- This part steers the right front wheel of a small model tractor and rises with it.
- Datum: the point where the upright kingpin axis crosses the wheel axis.
- Kingpin: 3.95 mm in diameter, with a shoulder that bears 4 mm above the datum. A fixed jaw supports the part 4 mm below. A coil spring of 6.6 mm outside diameter presses on its top.
- Stub axle: a knurled shank, 3.5 mm in diameter and 6.5 mm long, whose collar seats 10.2 mm outboard.
- Tie rod: pivots 19 mm behind the kingpin on an M2 shoulder screw. The 4 mm shoulder ends level with the datum, and the thread is 3.8 mm long. The rod's underside is 1.75 mm above the datum and stays there while the knuckle rises 1.5 mm.
- It swings 26 degrees each way. A fixed wall stands 5.3 mm ahead of the kingpin axis and ends 2.1 mm outboard of it.
- Loads: 46 N up, 15.6 mm outboard; 22 N sideways at the tie rod.
- 2,000 a year.

Three axes meet in a piece under 30 mm long, which suits a moulding. I use PA6-GF30, parted on the stub's axis, with one slide for the stub's socket.

The barrel is 7.6 mm in diameter, enough to seat the spring, and clears the wall ahead by 1.5 mm. Its 4.2 mm bore turns freely on the kingpin. The socket stops 1.3 mm short of that bore and is 0.04 mm under the shank, which is pushed in hot. The boss round it is 6.8 mm in diameter. At full lock the wall's edge is 5.3 mm × cos 26° − 2.1 mm × sin 26° = 3.8 mm from the boss's axis, so the boss passes it by 0.4 mm. The bore lets the knuckle shift 0.125 mm on the kingpin, which still leaves 0.3 mm; a 7.4 mm boss would pass by only about 0.1 mm and could strike that edge. Where the boss leaves the barrel, 46 N × 11.8 mm on 29 mm³ gives 19 MPa.

The steering arm's top lies level with the wheel axis. After the full 1.5 mm rise it is still 0.25 mm below the tie rod. A brass insert takes the M2 screw, since a thread cut in nylon would wear as the kit is rebuilt. A 1.6 mm web braces the arm.

The part in CadQuery (millimetres):

```python
"""Right knuckle. Origin: where the axes of kingpin and stub cross."""

import cadquery as cq

DRAFT = 1  # mouldings
MOULDED_NIP = 0.04
ARM_L = 19
KNUCKLE_D, KNUCKLE_H, KNUCKLE_REACH = 7.6, 8, 10.2
SIDE = "YZ"  # a sketch in (y, z), raised along +x

STUB_SHANK_D, STUB_SHANK_L, INSERT_D, INSERT_L = 3.5, 6.5, 3, 4

barrel = (
    cq.Workplane("XY")
    .circle(KNUCKLE_D / 2)
    .extrude(KNUCKLE_H / 2, taper=DRAFT)
    .mirror("XY", union=True)
)
# boss, slim enough to pass the wall's edge at full lock
boss = cq.Workplane(SIDE).circle(6.8 / 2).extrude(KNUCKLE_REACH)
arm = (
    cq.Workplane("XY")
    .center(0, ARM_L / 2)
    .slot2D(ARM_L + 5.6, 5.6, 90)
    .extrude(-3.7, taper=DRAFT)
)
web = (
    cq.Workplane("XY")
    .polyline([(0, 0), (5.6, 0), (5.4, 3.7), (2.7, ARM_L - 1), (0, ARM_L - 1)])
    .close()
    .extrude(-1.6)
)
arm_end = cq.Workplane("XY").center(0, ARM_L).circle(5.4 / 2).extrude(-INSERT_L, taper=2)

arm_pocket = (
    cq.Workplane("XY", origin=(0, (5 + 14.8) / 2, -3.7))
    .rect(2 * 1.3, 14.8 - 5)
    .extrude(3.7 - 1.6, taper=DRAFT)
)
kingpin_hole = cq.Workplane("XY").circle(4.2 / 2).extrude(KNUCKLE_H / 2, both=True)
insert_hole = cq.Workplane("XY").center(0, ARM_L).circle(INSERT_D / 2).extrude(-INSERT_L)
stub_socket = (
    cq.Workplane(SIDE)
    .workplane(offset=KNUCKLE_REACH - STUB_SHANK_L - 0.3)
    .circle((STUB_SHANK_D - MOULDED_NIP) / 2)
    .extrude(KNUCKLE_REACH)
)

knuckle = (
    barrel.union(boss)
    .union(arm)
    .union(web)
    .union(arm_end)
    .cut(arm_pocket)
    .cut(kingpin_hole)
    .cut(insert_hole)
    .cut(stub_socket)
)

result = knuckle
```
